- Covers the wrist's belt drive on the left of a robot's forearm. The forearm goes in and out of machines, so the cover gets scuffed, splashed with coolant and wiped daily.
- Datum: the wrist axis, x forward, z up, on the casting's side face, which is 57 mm from the forearm's axis.
- Face outline: R43 round the datum, R40 about (−210, ±12), R8 about (−239, ±32).
- M3 threads: (39.5, 0), (2.1, ±39.4), (−73, ±42.7), (−146.1, ±45.8), (−232, ±41.4), (−243.5, 0).
- A 1.5 mm foam gasket, 1.2 to 7.5 mm inside the outline and inside each screw, seals at 1 mm.
- Pulleys at (0, 0) and (−114, 0); shaft ends 12 mm proud of the face. Belt tension is checked with the cover on.
- Stay within 100 mm of the forearm's axis. IP67, 5 to 40 °C. 500 a year.

Scuffing and daily wiping call for a hard skin, so the cover is chrome plated. ABS is the plastic that plates well, and moulding gives the curved shell with its rim and ten screw seats in one piece.

Over the front pulley the outside stands 16.5 mm above the face. The wall there is 2.5 mm, so the shaft ends have at least 2 mm of air. Toward the rear the outside swells to about 20 mm, with a wall of 2.3 mm. The widest corner is then about 89 mm from the forearm's axis, inside the 100 mm limit.

A 12 mm hole at x = −53, about midway between the pulleys, lets the fitter check the belt. The wall round it is a flat 2 mm seat for a sealing plug.

A lip 1 mm high round the edge sets the foam's squeeze. The screws' shoulders land on the casting, so tightening them doesn't strain the plated plastic. Inside, the corners where the sides meet the crown and along the swell's step are coved to 1.5 mm. Those at the screw seats are drawn sharp and need a radius of 0.5 mm in the mould.

The model, in build123d:

```python
"""Left wrist cover. The origin is on the forearm's axis, 500 mm behind the wrist axis; x runs forward, y to the left, z up. The casting's side face is at y = 57."""

import functools
import math
from typing import NamedTuple
from build123d import *

J2_X, J2_Z = 50, 345  # shoulder axis, ahead of J1 and above the floor
UPPER_ARM = 550  # J2 to J3
J4_Z = 45  # forearm axis above J3
FOREARM = 500  # J3 to the wrist centre
LEFT, RIGHT = 1, -1  # the left side mirrors the right one
STOCK = 2.5  # on the machined faces of castings
DRAFT = math.tan(math.radians(1.2))  # all castings part at y = 0, where their faces rise to a low ridge
FOAM_GAP = 1
COVER_LIP = 1
COVER_SEAT = 4  # casting to the heads of the cover screws; their shoulders land on the casting, so the plastic bears the foam's push only
PITCH = {3: 0.5, 4: 0.7, 5: 0.8, 6: 1, 8: 1.25}
CLEAR = {3: 3.4, 4: 4.5, 5: 5.5, 6: 6.6, 8: 9, 10: 11}
SHOULDERED = "shouldered"  # a screw with a plain shoulder, 1 mm thicker than its thread and as long as its grip
CUT = Mode.SUBTRACT


def facing(origin, z, x):
    return Location(Plane(origin, x_dir=x, z_dir=z))


def side(hand, y, x=0, z=0):
    """A place on a link's left or right side, looking outward."""
    return facing((x, hand * y, z), (0, hand, 0), (1, 0, 0))


def sided(hand, points):
    """Points (x, z) of a side view, as a place from side() counts them."""
    return [(x, -hand * z) for x, z in points]


def behind(x, z=0):
    return facing((x, 0, z), (-1, 0, 0), (0, -1, 0))


def polar(radius, degrees, centre=(0, 0)):
    return centre[0] + radius * math.cos(math.radians(degrees)), centre[1] + radius * math.sin(math.radians(degrees))


def section(half, low, high, r_low, r_high, keel=1):
    """A rounded box section; the faces at low and high fall away from the parting by the draft, the low one keel times as much."""
    ridge = 30
    return [(half - r_low, low + r_low, r_low), (half - r_high, high - r_high, r_high), (0, high + (half - r_high) * DRAFT - ridge, ridge),
            (r_high - half, high - r_high, r_high), (r_low - half, low + r_low, r_low), (0, low - (half - r_low) * DRAFT * keel + ridge, ridge)]


def arcs(circles, inset=0):
    """An outline is a band drawn anticlockwise round circles (x, y, r), hollow where r is negative: its arcs as centre, radius, start, sweep."""
    normals = [math.degrees(math.atan2(b[1] - a[1], b[0] - a[0]) - math.acos((a[2] - b[2]) / math.dist(a[:2], b[:2])))
               for a, b in zip(circles, circles[1:] + circles[:1])]
    found = []
    for (x, y, r), start, end in zip(circles, normals[-1:] + normals, normals):
        sweep = (end - start) % 360 if r > 0 else -((start - end) % 360)
        radius = max(r - inset, 1) if r > 0 else r - inset
        shift = (r - inset - radius) / math.cos(math.radians(sweep / 2))
        found.append((polar(shift, start + sweep / 2, (x, y)), radius, start, sweep))
    return found


def outline(circles, inset=0):
    bows = [[polar(r, start + sweep * part, centre) for part in (0, 0.5, 1)] for centre, r, start, sweep in arcs(circles, inset)]
    return Wire([edge for a, b in zip(bows, bows[1:] + bows[:1]) for edge in (Edge.make_three_point_arc(*a), Edge.make_line(a[2], b[0]))])


def on_rim(circles, inset, spots):
    """The points of an inset outline that lie nearest to the spots."""
    rim = outline(circles, inset)
    return [(round(p.X, 1), round(p.Y, 1)) for p in (rim.closest_points(Vertex(*spot, 0))[0] for spot in spots)]


def lofted(place, levels, ruled=True):
    """A solid through outlines, each given as height, circles, inset."""
    return Solid.make_loft([outline(circles, inset).moved(place * Pos(0, 0, height)) for height, circles, inset in levels], ruled)


def turned(profile, place=Location()):
    """A solid of revolution from (radius, z) points."""
    return Solid.revolve(Face(Wire.make_polygon([(r, 0, z) for r, z in profile])), 360, Axis.Z).moved(place)


def rod(place, diameter, low, high, taper=0):
    return turned([(0, low), (diameter / 2, low), (diameter / 2 - taper * (high - low), high), (0, high)], place)


def crown(rows, spans, drop=0):
    """All that lies under a cover's outer face; rows give z and the (x, height) points across, spans the points between creases."""
    wires = []
    for z, *points in rows:
        top = [Vector(x, drop - height, z) for x, height in points]
        foot = [top[-1], Vector(top[-1].X, -40, z), Vector(top[0].X, -40, z), top[0]]
        wires.append(Wire([Edge.make_spline(top[a:b + 1]) for a, b in spans] + [Edge.make_line(p, q) for p, q in zip(foot, foot[1:])]))
    return Solid.make_loft(wires)


class Bolts(NamedTuple):
    """Screws in a pattern; place lies on the joint face and looks toward the heads."""
    place: Location
    points: list
    m: int
    length: float
    grip: float
    through: float = 0  # wall of a thread that runs right through
    kind: str = "ISO4762"
    washer: float = 0  # its share of the grip

    @property
    def hole(self):
        return CLEAR[self.m + (self.kind == SHOULDERED)]

    @property
    def thread(self):
        return math.ceil(self.through + 2 * PITCH[self.m] if self.through else self.length - self.grip + 1.5 * PITCH[self.m])

    @property
    def drilled(self):
        return self.thread + math.ceil(2 * PITCH[self.m])

    def spots(self, z=0):
        return [self.place * Pos(x, y, z) for x, y in self.points]

    def heads(self, link=Location()):
        return [link * spot for spot in self.spots(self.grip)]

    def seats(self, link=Location()):
        return [link * spot for spot in self.spots(self.grip - self.washer)]

    def moved(self, place):
        return self._replace(place=place * self.place)

    def tapped(self):
        r, core = self.m / 2, (self.m - PITCH[self.m]) / 2
        profile = [(0, 0.5), (r, 0.5), (r, -self.thread), (core, -self.thread), (core, -self.drilled), (0, -self.drilled - 0.36 * core)]
        return [turned(profile, spot) for spot in self.spots()]

    def clear(self):
        return [rod(spot, self.hole, -1, self.grip + 1) for spot in self.spots()]

    def threads(self):
        return [{"male": False, "d": self.m, "pitch": PITCH[self.m], "from": list(a.position), "to": list(b.position)}
                for a, b in zip(self.spots(), self.spots(-self.through or -self.thread))]


class Belt(NamedTuple):
    """A toothed belt from the reducer's pulley at the origin to the motor's on +x."""
    pitch: int
    large: int
    small: int
    length: int

    def radius(self, teeth):
        return teeth * self.pitch / (2 * math.pi)

    @property
    def centres(self):
        spare, step = (self.length - (self.large + self.small) * self.pitch / 2) / 4, self.radius(self.large - self.small)
        return spare + math.sqrt(spare ** 2 - step ** 2 / 2)

    @property
    def slant(self):
        return math.asin(self.radius(self.large - self.small) / self.centres)

    def point(self, s, out):
        """The point s along the cord, clockwise from where it leaves the large pulley, and out from it."""
        r1, r2, a = self.radius(self.large), self.radius(self.small), self.slant
        run, wrap = self.centres * math.cos(a), r2 * (math.pi - 2 * a)
        if s < run:
            return (r1 + out) * math.sin(a) + s * math.cos(a), (r1 + out) * math.cos(a) - s * math.sin(a)
        if s < run + wrap:
            return polar(r2 + out, 90 - math.degrees(a + (s - run) / r2), (self.centres, 0))
        if s < 2 * run + wrap:
            x, y = self.point(2 * run + wrap - s, out)
            return x, -y
        return polar(r1 + out, math.degrees(a - (s - 2 * run - wrap) / r1) - 90)

    @property
    def phases(self):
        """How far the large and the small pulley are turned to take the teeth."""
        x1, y1 = self.point(self.length - self.pitch / 2, 0)
        x2, y2 = self.point((self.centres // self.pitch + 2.5) * self.pitch, 0)
        return math.degrees(math.atan2(y1, x1)), math.degrees(math.atan2(y2, x2 - self.centres))


DISC_TOP = 202
CHEEK_R = 68.5
CHEEK_SEAM = 80


def cheek(foot=DISC_TOP + 2, r=5):
    """Side outline of the shoulder's cheeks and covers."""
    return [(r - 70, foot + r, r), (68 - r, foot + r, r), (128, 235, -60), (J2_X, J2_Z, CHEEK_R), (72, 266, 137)]


CHEEK_SCREWS = on_rim(cheek(), 4.5, [(-62, 209), (-48, 309), (2, 389), (79, 400), (111, 334), (73, 272), (61, 209)])
CHEEK_BOLTS = [Bolts(side(hand, CHEEK_SEAM), sided(hand, CHEEK_SCREWS), 4, 12, COVER_SEAT, kind=SHOULDERED) for hand in (LEFT, RIGHT)]
ARM_X = -15
FORK_SEAM = 80
FORK_R = 53.5
FORK_TOP_R = 55
J3_BELT = Belt(5, 25, 20, 480)
J3_MOTOR_Z = UPPER_ARM - math.sqrt(J3_BELT.centres ** 2 - ARM_X ** 2)
FORK = [(ARM_X, J3_MOTOR_Z, FORK_R), (338, 440, -299), (0, UPPER_ARM, FORK_TOP_R), (333, 440, 400)]
FORK_SCREWS = on_rim(FORK, 3.5, [(-30, 594), (45, 578), (-64, 480), (38, 470), (-56, 330), (22, 330)])
FORK_BOLTS = [Bolts(side(hand, FORK_SEAM), sided(hand, FORK_SCREWS), 3, 10, COVER_SEAT, kind=SHOULDERED) for hand in (LEFT, RIGHT)]
ELBOW_REAR = -60
ELBOW_FRONT = 90
ELBOW_HALF = 53
ELBOW_TOP = 102
ELBOW_LOW = -51
TUBE_HALF, TUBE_R = 52, 17
ELBOW_ROWS = [(ELBOW_REAR - STOCK, ELBOW_HALF, ELBOW_LOW, ELBOW_TOP, 9, 20), (20, ELBOW_HALF, -56, ELBOW_TOP, 9, 20),
              (42, ELBOW_HALF, -50, ELBOW_TOP, 9, 20, 2),
              (57, ELBOW_HALF, -31, ELBOW_TOP, 12, 20, 2.4), (69, TUBE_HALF + 0.5, -9, 100, 16, 19, 2.4),
              (ELBOW_FRONT + STOCK, TUBE_HALF, J4_Z - TUBE_HALF, J4_Z + TUBE_HALF, TUBE_R, TUBE_R)]  # x, half width, low, top, lower and upper radius
REAR_WALL = 9
ELBOW_SCREWS = [(hand * y, z) for hand in (LEFT, RIGHT) for y, z in ((42.5, 91.5), (48, 30), (46, -44))]
ELBOW_BOLTS = Bolts(behind(ELBOW_REAR), ELBOW_SCREWS, 4, 12, COVER_SEAT, REAR_WALL, SHOULDERED)


def elbow_section():
    return section(*ELBOW_ROWS[0][1:])


TIP_R = 43
HAND_SEAM = 57
HAND = [(FOREARM, 0, TIP_R), (290, 12, 40), (261, 32, 8), (261, -32, 8), (290, -12, 40)]
HAND_SCREWS = on_rim(HAND, 3.5, [(255, 0), (541, 0), *((x, hand * z) for x, z in ((267, 43), (354, 47), (427, 43), (502, 38)) for hand in (1, -1))])
HAND_BOLTS = [Bolts(side(hand, HAND_SEAM), sided(hand, HAND_SCREWS), 3, 10, COVER_SEAT, kind=SHOULDERED) for hand in (LEFT, RIGHT)]
COVER_WALL, COVER_RIM = 3, 1.5  # the wall, and what it gains toward the rim to press the gasket on a wide face
COVER_COVE, COVE_CORNERS = 1.5, (8, 19)  # inside, where the sides meet the crown; the shoulder cover's lower corners there, at the rim and at the top
SHOULDER_CROWN = [(196, (-82, 78), (-28, 106), (18, 108), (50, 98), (82, 78)), (233, (-80, 82), (-26, 106), (23, 108), (50, 96), (82, 80)),
                  (266, (-78, 84), (-20, 105), (37, 107), (60, 95), (88, 81)), (296, (-74, 85), (-8, 104), (58, 105), (80, 94), (108, 83)),
                  (324, (-64, 86), (10, 104), (85, 101), (102, 93), (126, 84)), (352, (-50, 86), (35, 104), (120, 91), (130, 87), (142, 81)),
                  (385, (-28, 86), (48, 101), (128, 88), (137, 84), (147, 79)), (420, (-8, 86), (52, 95), (128, 84), (137, 80), (147, 75))]
ARM_CROWN = [(z, (-82 + lean, 90), (-38 + lean, 97), (crease, 98 - fall), (crease + 20, 92 - fall), (crease + 48, 83 - fall))
             for z, lean, crease, fall in ((300, 0, 2, 1), (350, 0, 1, 0), (395, 0, 2, 0), (435, 2, 9, 0), (475, 5, 20, 0), (520, 10, 34, 1),
                                           (560, 16, 49, 3), (612, 22, 68, 7))]
WRIST_CROWN = [(z, (245, 59), (312, 73.5 - fall), (509, 73.5 - fall), (550, 60)) for z, fall in ((-60, 4), (-30, 1), (0, 0), (30, 1), (60, 4))]
WRIST_SWELL = [(z, (245, 58), (310, 77.5 - fall), (460, 77 - fall)) for z, fall in ((-70, 6), (-40, 1.5), (-10, 0), (25, 1.5), (60, 6))]
WRIST_ROOM = [(0, 4), (11, 5.3), (23, 10)]  # inside, the sides lean in on one curve: height above the seam, inset
SWELL_CENTRE, SWELL_R = (280, -175), 218  # the arc that bounds the swell
SWELL_WALL = 2.3
WRIST_PLUG, WRIST_PLUG_D, WRIST_PLUG_Y = (447, 0), 12, 72  # for checking the belt's tension
SHOULDER_DIMPLES, WRIST_DIMPLES = [(-8, 274, 105), (16, 275, 106.7)], [(395, 25, 72), (420, 26, 71.7)]
ELBOW_COVER_ROWS = [(0, 53, -51, 102, 9, 20), (6, 52.8, -50.7, 101.7, 9, 20.3), (14, 52.4, -50.2, 100.6, 9, 21), (28, 51, -48.8, 95, 10, 24),
                    (39, 49.5, -45, 85, 11, 26), (47, 47, -33, 73, 13, 26), (52, 43, -8, 62, 16, 24)]  # depth, half width, low, top, lower and upper radius


def cover_sides(seam, circles, skirt, height, lean, wall, top=None):
    """A side cover stands upright for its skirt and then leans in."""
    rim, gain = seam + FOAM_GAP, COVER_RIM * bool(wall)
    return lofted(side(RIGHT, 0), [(rim - bool(wall), circles, wall + gain), (rim + skirt + gain * (height - skirt) / lean, circles, wall + 1.07 * gain + 0.1),
                                   (rim + height, top or circles, wall + lean)])


def shoulder_cover_body(wall=0):
    rim, top = (cheek(r=COVE_CORNERS[0]), cheek(DISC_TOP - 10 + COVER_RIM, COVE_CORNERS[1])) if wall else (cheek(), cheek(DISC_TOP - 10))
    with BuildPart() as body:
        add(cover_sides(CHEEK_SEAM, rim, 3, 33, 13, wall, top))
        add(crown(SHOULDER_CROWN, ((0, 2), (2, 4)), wall), mode=Mode.INTERSECT)
        if wall:
            fillet(body.edges(Select.NEW), COVER_COVE)
    return body.part


def arm_cover_body(wall=0):
    with BuildPart() as body:
        add(cover_sides(FORK_SEAM, FORK, 2, 22, 10, wall))
        add(crown(ARM_CROWN, ((0, 2), (2, 4)), wall), mode=Mode.INTERSECT)
        if wall:
            fillet(body.edges(Select.NEW), COVER_COVE)
    return body.part


def wrist_cover_body(wall=0):
    with BuildPart() as swell:
        add(rod(side(RIGHT, 72 - wall, *SWELL_CENTRE) * Rot(0, 0, -90), 2 * (SWELL_R + 20 - wall / 2), -20, 10, 1))
        add(crown(WRIST_SWELL, ((0, 1), (1, 2)), min(wall, SWELL_WALL)), mode=Mode.INTERSECT)
        step = Compound(swell.edges(Select.NEW))
    with BuildPart() as body:
        add([crown(WRIST_CROWN, ((0, 1), (1, 2), (2, 3)), wall), swell.part])
        if wall:
            add(lofted(side(RIGHT, HAND_SEAM), [(height, HAND, inset) for height, inset in WRIST_ROOM], False), mode=Mode.INTERSECT)
            fillet(body.edges(Select.NEW) + body.edges().filter_by(lambda edge: step.distance_to(edge @ 0.5) < 0.01), COVER_COVE)
        else:
            add(cover_sides(HAND_SEAM, HAND, 2, 22, 7, wall), mode=Mode.INTERSECT)
    return body.part


def elbow_cover_body(wall=0):
    rows = [(-1, *ELBOW_COVER_ROWS[0][1:])] * bool(wall) + ELBOW_COVER_ROWS[bool(wall):]
    place, crest, gain = behind(ELBOW_REAR - FOAM_GAP), rows[-1][0], COVER_RIM * bool(wall)
    return lofted(place, [(depth - wall * (depth / crest) ** 2, section(*row), wall * (1 - 0.4 * (depth / crest) ** 4) + gain * max(0, 1 - (depth / 30) ** 2))
                          for depth, *row in rows], False)


def screw_wells(bolts, rim):
    """The scallops in which a cover's screws sit, open to the rim, and the walls that stand round them inside."""
    head, wells, walls = bolts.m + 0.5, [], []
    for (x, y), spot, (u, v) in zip(bolts.points, bolts.spots(), on_rim(rim, -6, bolts.points)):
        scallop = [(0, 0, head), (u - x, v - y, head + 4)]
        wells += [rod(spot, bolts.hole, 0, bolts.grip + 1, -0.025), lofted(spot, [(bolts.grip, scallop, 0), (60, scallop, -1.2)])]
        walls.append(lofted(spot, [(-1, scallop, -2.2), (60, scallop, -3.6)]))
    return wells, walls


def dimples(spots):
    return [rod(side(RIGHT, y, x, z), 7, 0, 6, -0.2) for x, z, y in spots]


COVERS = {"shoulder": (shoulder_cover_body, cheek(), CHEEK_BOLTS[1], SHOULDER_DIMPLES), "arm": (arm_cover_body, FORK, FORK_BOLTS[1], []),
          "wrist": (wrist_cover_body, HAND, HAND_BOLTS[1], WRIST_DIMPLES), "elbow": (elbow_cover_body, elbow_section(), ELBOW_BOLTS, [])}


def cover_tools(name):
    """Outer body, room, and what the mould's cavity leaves out of the one and its core out of the other."""
    body, rim, bolts, marks = COVERS[name]
    wells, walls = screw_wells(bolts, rim)
    outside, inside = wells + dimples(marks), walls
    if name == "wrist":
        place = side(RIGHT, WRIST_PLUG_Y, *WRIST_PLUG)
        outside.append(turned([(0, -2), (WRIST_PLUG_D / 2, -2), (WRIST_PLUG_D / 2 + 0.1, 0), (10, 0), (16, 3), (0, 3)], place))
        inside.append(turned([(0, -2), (10.5, -2), (16.5, 1), (0, 1)], place))
    return body(), body(COVER_WALL - 0.5 * (name == "wrist")), outside, inside


def cover_lip(name):
    """It stands on the casting round the gasket, and so sets the squeeze."""
    _, rim, bolts, _ = COVERS[name]
    outer, inner = (lofted(bolts.place, [(0, rim, foot), (FOAM_GAP, rim, top)]) for foot, top in ((0.1, 0.04), (COVER_LIP - 0.06, COVER_LIP)))
    return outer - inner


@functools.cache
def cover(name, hand=RIGHT):
    if hand == LEFT:
        return cover(name).mirror(Plane.XZ)
    body, room, outside, inside = cover_tools(name)
    with BuildPart() as shell:
        add(body)
        add(room.cut(*inside), mode=CUT)
        add(outside, mode=CUT)
        add(cover_lip(name))
    return shell.part


result = cover('wrist', LEFT)
```
